In each pole of a circuit breaker a carrier swings with the plastic crossbar and holds the contact arm and its spring. The same piece serves both poles; we need 200,000 a year. Origin is the crossbar's axis with the contacts closed; y toward the contact, z forward, in mm.

- Crossbar: moulded, 11 in diameter beside the carrier. It must drive the carrier without slip through 32°.
- Arm pin at y = 14, z = −3.5: 3 in diameter, with a 2.2 tail for riveting. Arm and links on it are 6.7 wide together.
- Contact spring: 4.4 inside, 6.2 outside, centred on y = 4, standing on z = −19 and pressing rearward with 34 N.
- Opening stop, in one pole only: fixed steel sleeves, 6.5 in diameter, at y = 21.5, z = 17.5. The carrier strikes them at 32°.
- Mechanism floor: z = −20.8.

It has to last 5,000 operations.

Spring, arm pin and crossbar must keep their places relative to each other under repeated blows, so one U of 1.2 mm steel holds all three. It is stamped in a progressive die and zinc-plated.

The legs are 7.1 mm apart, which leaves the arm and links 0.2 mm a side. Each leg has an 8 mm square eye, and the crossbar is moulded through both. A round eye could slip on the plastic; a square one cannot, and no fastener is needed.

The web carries the spring and clears the floor by 0.6 mm. A 3 mm peg, pushed 0.7 mm out of the web, keeps the spring centred.

One leg has a 3.1 mm hole for the pin's shank and the other a 2.3 mm hole for its tail. The pin's shoulder then takes the riveting force, and the legs are not squeezed onto the arm.

Rounded noses on both legs strike the sleeves, with a lever of 21.5 mm about the axis, so steel meets steel and the plastic bar touches no stop.

The part in CadQuery (millimetres):

```python
"""Carrier. The crossbar is moulded through its square eyes. Its noses stop the opening on the fixed sleeves.
Here the crossbar's axis lies at y = -2, z = 29, not at the origin; the axes point as in the brief."""

from math import acos, cos, radians, sin
import cadquery as cq

LENGTH, WIDTH = 150, 67
END, SIDE = LENGTH / 2, WIDTH / 2
SEAM = 47
SPRING_Y = 2
T = 1.2  # strip
PIN = 3
PLAY = 0.1
SLEEVE = 6.5
TAILS = {PIN: 2.2}
CARRIER_IN = 3.55
BAR = (-2, 29)
ARM_PIN = (12, 25.5)
CRADLE_PIN = (19.5, 46.5)
SQUARE = 8
CARRIER_Z = 8.8
CARRIER_PEG = (3, 0.7)
OPEN = 32


def turned(point, angle, about=(0, 0)):
    x, y = point[0] - about[0], point[1] - about[1]
    c, s = cos(radians(angle)), sin(radians(angle))
    return about[0] + x * c - y * s, about[1] + x * s + y * c


def outline(*rounds):
    """The side outline drawn anticlockwise round (centre, radius) circles; a negative radius is a hollow."""
    rounds = [(cq.Vector(*centre), r) for centre, r in rounds]
    runs = []
    for (a, ra), (b, rb) in zip(rounds, rounds[1:] + rounds[:1]):
        way = (b - a).normalized()
        turn = -acos((ra - rb) / (b - a).Length)
        out = cq.Vector(way.x * cos(turn) - way.y * sin(turn), way.x * sin(turn) + way.y * cos(turn))
        runs.append((a + out * ra, b + out * rb))
    start = runs[0][0]
    line = cq.Workplane("YZ", origin=(-SIDE, 0, 0)).moveTo(start.x, start.y)
    for (_, end), (onward, _) in zip(runs, runs[1:] + runs[:1]):
        line = line.lineTo(end.x, end.y)
        if (onward - end).Length > 1e-4:
            line = line.tangentArcPoint((onward.x, onward.y), relative=False)
    return line.close()


def trough(half, bottom, r):
    """A long block up to z = SEAM, above the carrier's top, with its lower edges rounded."""
    return (
        cq.Workplane("XY", origin=(0, 0, bottom))
        .box(2 * half, 2 * END, SEAM - bottom, centered=(True, True, False))
        .edges("|Y and <Z")
        .fillet(r)
    )


def about(middle, half):
    return middle - half, middle + half


web, (rear, front) = CARRIER_Z + T, about(SPRING_Y, 4)
nose = turned((CRADLE_PIN[0], CRADLE_PIN[1] - (SLEEVE / 2 + 3)), -OPEN, BAR)

# A U of strip, with its legs cut to the side outline
side = outline(
    ((rear, 0), 0),
    ((front, 0), 0),
    ((front + 2, 13), -2),
    (nose, 3),
    ((13, 35), -5),
    (BAR, 6.5),
    ((rear - 2, 13), -2),
).extrude(2 * SIDE)
carrier = trough(CARRIER_IN + T, CARRIER_Z, 0.8 + T).cut(trough(CARRIER_IN, web, 0.8)).intersect(side)

# Square eyes for the crossbar
eye = cq.Workplane("XY", origin=(0, *BAR)).box(2 * SIDE, SQUARE, SQUARE).edges("|X").fillet(1)
carrier = carrier.cut(eye)

# A shouldered pin passes the first leg, and its tail is riveted in the second.
pin = cq.Workplane("YZ").moveTo(*ARM_PIN).circle((PIN + PLAY) / 2).extrude(-SIDE)
tail = cq.Workplane("YZ").moveTo(*ARM_PIN).circle((TAILS[PIN] + PLAY) / 2).extrude(SIDE)
carrier = carrier.cut(pin).cut(tail)

# A spring's peg, pushed out of the strip's face
peg_d, peg_h = CARRIER_PEG
peg = cq.Workplane("XY", origin=(0, SPRING_Y, web)).circle(peg_d / 2).extrude(peg_h)
dent = cq.Workplane("XY", origin=(0, SPRING_Y, web - T)).circle(peg_d / 2).extrude(peg_h)
carrier = carrier.union(peg).cut(dent)

result = carrier
```
